Between a robot's torso and its head sits a glossy white cover that forms shoulders and neck in one. The datum is the top face of the neck's bearing housing, on the robot's vertical axis: 54 mm across, with three M3 threads evenly spaced on a 46 circle, one of them straight ahead. A 36 mm shaft turns in its middle and must not be touched. 22 above the datum the neck meets a fixed ball, which is 70 across there and has a 64.8 spigot, 6 long, to be bonded in. Below, the edge has to disappear under the torso, a 3 mm shell measuring 264 by 174 outside at 47 below the datum and 202 by 144 at 30 below. The torso's neckline is 148 wide and reaches down to 45 below in front, 31 behind. It bears only cleaning and knocks. Visitors see it at arm's length; 200 a year.

Seen this close, the surface decides the process. Printing would need sanding in the tight curve between neck and shoulders, so I mould it in ABS and paint it. The piece is small enough for a modest aluminium tool.

It must leave that tool in one straight pull, so the neck tapers by 0.6 degrees and everything is open from above or below. Walls are 2.5 mm. The neck is 70 across at the top, flush with the ball, runs straight down to the shoulders and blends into them with a 15 mm fillet, 17.5 on the inside. A sweep turned about the neck's axis would not follow their sloping surface: with a 21 mm radius, the surface would turn by 60 degrees in a sharp corner behind, by 33 at the sides, and in front the sweep would end 3.4 above the shoulders in a ridge. The gate sits on the neck's top edge, where the ball covers its mark.

The shoulder surface slopes 7 degrees down toward the front, like the neckline. Its outer edge follows the torso's inside with a gap of 0.6 and runs on beneath it, so no edge shows.

A 3 mm shelf inside the neck rests on the housing and takes the three screws. Its 38 mm hole passes over the 36 mm shaft with 1 to spare all round. At its full 3 mm the shelf would be thicker than the neck's wall where they meet, and leave a sink mark round the glossy outside. So it is thinned from above to 1.5 mm, 60% of the wall, from 28 off the axis out to the wall.

The part in CadQuery (millimetres):

```python
"""Collar. The white yoke of the shoulders and the neck in one; its shelf is screwed to the neck housing.
Heights count from the floor under the robot: the datum, the housing's top face, lies at z = 1241.81. The front is -y."""

import math
import cadquery as cq

PLATE = 4.76
SHELL, SKIN = 3, 2.5  # walls of formed covers, and of moulded or printed ones
SEAM = 0.6
CLEAR = {2.2: 2.6, 2.9: 3.3, 3: 3.4, 4: 4.5, 5: 5.5, 6: 6.6, 8: 9, 10: 11}  # clearance holes
DRAFT = 0.01  # slope of moulded walls, 0.6 degrees
TUBE = 38.1
BEAM_Z = 1106
CHEST_Z = BEAM_Z + TUBE / 2
TORSO = [(595, 111, 111), (630, 117, 117), (665, 127, 126), (707, 140, 137), (755, 147, 142), (805, 141, 135), (850, 125, 119), (882, 102, 96),
         (905, 83, 78), (940, 74, 69), (990, 87, 75), (1025, 105, 84), (1060, 126, 93), (1100, 146, 101), (1140, 157, 104), (1170, 152, 98),
         (1195, 132, 87), (1212, 101, 72), (1220, 70, 54), (1224, 40, 32)]  # (z, half width, half depth)
COLLAR_Z, COLLAR_TILT = 1209, 7
COLLAR_RIM, COLLAR_CONE = (102, 1200), 48  # its edge under the torso's neckline
NECK_D, NECK_BLEND = 70, 15  # the blend is the outside fillet between neck and shoulders
SHELF_RIM = (28, 1.5)  # from this radius outward the shelf is this thin, 60% of the wall, against a sink mark on the neck
NECK_POST_L = 28
NECK_Z = CHEST_Z + PLATE + NECK_POST_L
NECK_L = 84
COLLAR_PCD = 46
SHAFT_D = 36
TILT_Z = 1320
BALL_R = 66


def meridian(points, wall):
    """A smooth line in XZ that rises through (r, z) points, moved toward -x by wall."""
    line = cq.Edge.makeSpline([cq.Vector(r, 0, z) for r, z in points])
    return cq.Edge.makeSpline([
        line.positionAt(k / 40) + line.tangentAt(k / 40).cross(cq.Vector(0, 1, 0)) * wall
        for k in range(41)
    ])


def reach(line):
    """The x of a meridian as a function of z."""
    points = [line.positionAt(k / 300) for k in range(301)]

    def at(z):
        k = next((k for k in range(1, 300) if points[k].z > z), 300)
        a, b = points[k - 1], points[k]
        return a.x + (b.x - a.x) * (z - a.z) / (b.z - a.z)
    return at


def trunk(wall, count=56):
    """A smooth body along Z through the elliptic sections of the torso, smaller by wall."""
    side = meridian([(a, z) for z, a, b in TORSO], wall)
    front = meridian([(b, z) for z, a, b in TORSO], wall)
    width, depth = reach(side), reach(front)
    low = max(line.positionAt(0).z for line in (side, front))
    high = min(line.positionAt(1).z for line in (side, front))
    inside = [z for z in (side.positionAt(k / 600).z for k in range(601)) if low < z < high]
    heights = [low, *(inside[len(inside) * k // count] for k in range(1, count)), high]
    turns = [k * math.pi / 12 for k in range(24)]
    wires = []
    for z in heights:
        a, b = width(z), depth(z)
        points = [cq.Vector(a * math.cos(t), b * math.sin(t), z) for t in turns]
        section = cq.Edge.makeSpline(points, periodic=True, parameters=list(range(25)))
        wires.append(cq.Wire.assembleEdges([section]))
    return cq.Workplane(obj=cq.Solid.makeLoft(wires))


def turned(profile, plane="XZ"):
    """A solid of revolution about Z from (r, z) corners."""
    return cq.Workplane(plane).polyline(profile).close().revolve(360, (0, 0, 0), (0, 1, 0))


NECK_SHELF = NECK_Z + NECK_L
BALL_FOOT = TILT_Z - math.sqrt(BALL_R ** 2 - (NECK_D / 2) ** 2)
NECK_BORE = NECK_D / 2 - SKIN


def collar_body(wall=0):
    """Yoke and neck, blended by a fillet; with a wall, their inside up to the shelf."""
    foot, top = COLLAR_Z - 12, NECK_SHELF if wall else BALL_FOOT
    r, tip = (NECK_D / 2 - wall + (BALL_FOOT - z) * DRAFT for z in (foot, top))
    slab = (
        cq.Workplane("XY")
        .box(400, 400, 40 - wall, centered=(True, True, False))
        .translate((0, 0, -40))
        .rotate((0, 0, 0), (1, 0, 0), COLLAR_TILT)
        .translate((0, 0, COLLAR_Z))
    )
    yoke = trunk(SHELL + SEAM + wall).intersect(slab)
    return (
        turned([(0, foot), (r, foot), (tip, top), (0, top)])
        .union(yoke)
        .faces("%CONE").edges("<Z").fillet(NECK_BLEND + wall)  # where the neck meets the shoulders
    )


def collar_rim():
    """A cone that opens upward about Z and trims the yoke's edge."""
    r, z = COLLAR_RIM
    slope = math.tan(math.radians(COLLAR_CONE))
    return turned([(0, z - r / slope), (r + 80 * slope, z + 80), (0, z + 80)], "YZ")


def collar_pocket():
    """The room over the shelf and its thin rim."""
    floor, low = NECK_SHELF + SHELL, NECK_SHELF + SHELF_RIM[1]
    return turned([
        (0, floor), (SHELF_RIM[0], floor), (SHELF_RIM[0], low),
        (NECK_BORE - (BALL_FOOT - low) * DRAFT, low), (NECK_BORE, BALL_FOOT), (0, BALL_FOOT),
    ])


def shelf_holes():
    """The shaft's hole and the screw holes, the first of them straight ahead."""
    return (
        cq.Workplane("XY", origin=(0, 0, NECK_SHELF))
        .circle((SHAFT_D + 2) / 2)
        .polarArray(COLLAR_PCD / 2, -90, 360, 3)
        .circle(CLEAR[3] / 2)
        .extrude(SHELL)
    )


collar = (
    collar_body()
    .intersect(collar_rim())
    .cut(collar_body(SKIN))
    .cut(collar_pocket())
    .cut(shelf_holes())
)

result = collar
```
